- Cushion of a robot shoulder's hard stop, one on each side of a steel block: 3,000 a year.
- Seen from the joint's axis, the block lies along −x from 62 to 84, with flanks at y = ±8.
- Seen from the block, a bolt head, Ø13, travels on a radius of 72. It must touch when it stands 27° from the block's centre line.
- The head meets a steel plate, 4 thick and 20 long, which is glued to the cushion.
- Height: 12 between the arm above and a fixed plate below. The head fills 1 to 9 above that plate.
- A collar of radius 60.5 lies inside.
- It has to absorb 14 J with no more than 5 kN on the bolt.
- Indoor air, some grease, 5 to 40 °C.

Even an ideal cushion needs 14 J / 5 kN = 2.8 mm of travel. Rubber starts soft and needs several times that, so I use all the depth between block and bolt.

The piece is a wedge 19 mm long, 12.6 thick at the inner end and 21.4 at the outer. Its face slants by 25°. At 27° from the block the bolt moves almost square to that face, so it presses the rubber rather than shearing it. Measured across the face the mean thickness is 15.4 mm. I expect it to be squeezed by 55 to 60 %, which a drop test must confirm.

It is 10 mm high, which covers all but the lowest 0.5 mm of the bolt head. At rest it clears the arm by 0.5 mm and the plate by 1.5 mm. In a blow it does not: rubber keeps its volume, and squeezed by 55 % it would swell to 10 / √0.45 = 15 mm high if it were free, but the gap is 12. It then presses on arm and plate and can only escape at its ends, so the force climbs faster than in a free block. The 5 kN are therefore not assured, and the drop test must measure the force on the bolt at 14 J as well as the squeeze, before the piece is released. The flat outline can be cut from NBR strip on a steel-rule die, and the same piece turned over fits the other flank. NBR withstands the grease. The corners have 1 mm radii.

The model, in FreeCAD:

```python
"""Stop pad. The joint's axis is x = y = 0; z = 0 is the pad's mid-height, 6.5 above the fixed plate."""

import math
import FreeCAD as App
import Part
from FreeCAD import Vector

J1_RANGE = 152
OVERTRAVEL = 1  # degrees from the end of a range to the pad of its hard stop


def polar(radius, angle):
    return radius * math.cos(math.radians(angle)), radius * math.sin(math.radians(angle))


def tan(angle):
    return math.tan(math.radians(angle))


STOP_HEAD = 13
J1_BLOCK = (22, 16, 14)
PAD_CORNER_R = 1
J1_PAD = dict(radius=72, touch=180 - J1_RANGE - OVERTRAVEL, slant=25, x=(-82, -63), high=10, face=4, foot=J1_BLOCK[1] / 2)


def wedge(pad):
    """The corners of a wedge on its block's +y flank, seen from the joint's axis: along the block, then back along the face."""
    x, y = polar(pad["radius"], 180 - pad["touch"])
    across, along = polar(STOP_HEAD / 2 + pad["face"], 90 - pad["slant"])
    return [(end, pad["foot"]) for end in pad["x"]] + [
        (end, y - along - (end - x + across) * tan(pad["slant"])) for end in pad["x"][::-1]
    ]


pad = J1_PAD

points = [Vector(x, y, -pad["high"] / 2) for x, y in wedge(pad)]
rubber = Part.Face(Part.makePolygon(points + points[:1])).extrude(Vector(0, 0, pad["high"]))

# the upright edges are the only ones centred at mid-height
corners = [e for e in rubber.Edges if abs(e.CenterOfMass.z) < 0.001]
rubber = rubber.makeFillet(PAD_CORNER_R, corners)

result = rubber
Part.show(result)
```
